Dry nitrogen enters a cryopump through this line, which rises from a small flange on the vessel's top and must end level, so that a 10 mm compression fitting can go on from the side. The flange has a socket of 10.1 mm bore, 4 mm deep, with six M4 screws on a 27 mm circle around it, their heads 4 mm high; the screws are 16 mm long and must come out with the line in place. There is 120 mm free above the flange, the fitting grips the last 10 mm, the line holds vacuum and is warmed to 80 °C, and 300 are needed a year.

One bend replaces an elbow and its two welds, each a possible leak. I use 304 tube, 10 mm outside with a 1.5 mm wall, which welds into the flange and is stiff enough for the fitting's ferrule.

The bend has a 25 mm centre radius, 2.5 times the diameter, so the tube stays round without special tooling. Before it the tube rises 25 mm, of which 21 mm is above the flange. The level run's axis is then 46 mm above the flange and its underside 41 mm, so a screw can be lifted out of its hole and taken away sideways.

The straight end is 28 mm long. The fitting takes 10 mm, and the other 18 mm keeps it off the bend and gives the bender something to hold.

The part in CadQuery (millimetres):

```python
"""Purge tube."""

import cadquery as cq

PURGE_D = 10
PURGE_RISE = 25
PURGE_BEND = 25
PURGE_RUN = 28
PURGE_WALL = 1.5

height = PURGE_RISE + PURGE_BEND

path = (
    cq.Workplane("XZ")
    .moveTo(0, 0)
    .lineTo(0, PURGE_RISE)
    .tangentArcPoint((PURGE_BEND, height), relative=False)
    .lineTo(PURGE_BEND + PURGE_RUN, height)
)

result = (
    cq.Workplane("XY")
    .circle(PURGE_D / 2)
    .circle(PURGE_D / 2 - PURGE_WALL)
    .sweep(path)
)
```
